- Joins a spinning-disc spray head to the carbon rod that it hangs on, under a crop-spraying drone.
- Datum: the spray head's flat top face, 43 mm in diameter.
- Spray head: a hollow pilot, 12 mm in diameter, stands 12 mm above that face, and the motor's lead leaves through it. Four M3 threads, 7 mm deep, on a radius of 17 mm.
- Rod: 18 mm outside and 15 mm inside, on the same axis. The lead continues inside it.
- The head must come off for repair; the rod need not.
- Side pull of 50 N, 18 mm below the datum.
- Constant contact with pesticide and fertiliser.
- Needed: 800 a year.

The rod can be glued for good, while the head has to unscrew. So the top is a glue socket and the bottom a screwed flange, with a cone between them that sheds liquid.

The socket is 14 mm deep and 18.1 mm wide, which leaves 0.05 mm all round for epoxy. Its middle lies 22 mm above the datum, so the pull makes 50 N x 40 mm = 2 N m there. Over 18 x 14 mm that presses the glue with less than 4 MPa.

Below the socket a 12.1 mm bore fits the pilot, which centres the head and lets the lead through. Its shoulder also stops the rod.

The cone would be in the way of the screw heads. Four 6 mm counterbores run down through it to a seat 6 mm above the face, so an M3 x 12 screw has 6 mm of thread. All but the screw holes is round, so it is turned from 6061-T6 bar, drilled and anodised.

CAD program (CadQuery, mm):

```python
"""Atomizer adapter."""

import cadquery as cq

ROD_D = 18
ROD_SEAT = (40, 14)
GLUE = 0.1
ADAPTER_L, ADAPTER_TOP_D, ADAPTER_RIM, ADAPTER_NECK, ADAPTER_SCREW = 29, 22, 5, 7, (17, 6)
ATOMIZER_D = 43
STUD = 12
CLEAR = {3: 3.2, 4: 4.3, 5: 5.3, 6: 6.4}


def turned(corners):
    """A solid of revolution about z, from corners (radius, z)."""
    return cq.Workplane("XZ").polyline(corners).close().revolve(360, (0, 0, 0), (0, 1, 0))


seat, bore = ADAPTER_L - ROD_SEAT[1], (ROD_D + GLUE) / 2
adapter = (
    turned([
        ((STUD + GLUE) / 2, 0),
        (ATOMIZER_D / 2, 0),
        (ATOMIZER_D / 2, ADAPTER_RIM),
        (ADAPTER_TOP_D / 2, ADAPTER_L - ADAPTER_NECK),
        (ADAPTER_TOP_D / 2, ADAPTER_L),
        (bore + 0.4, ADAPTER_L),
        (bore, ADAPTER_L - 0.4),
        (bore, seat),
        ((STUD + GLUE) / 2, seat),
    ])
    .copyWorkplane(cq.Workplane("XY", origin=(0, 0, ADAPTER_L)))
    .polarArray(ADAPTER_SCREW[0], 45, 360, 4)
    .cboreHole(CLEAR[3], 6, ADAPTER_L - ADAPTER_SCREW[1])
)

result = adapter
```
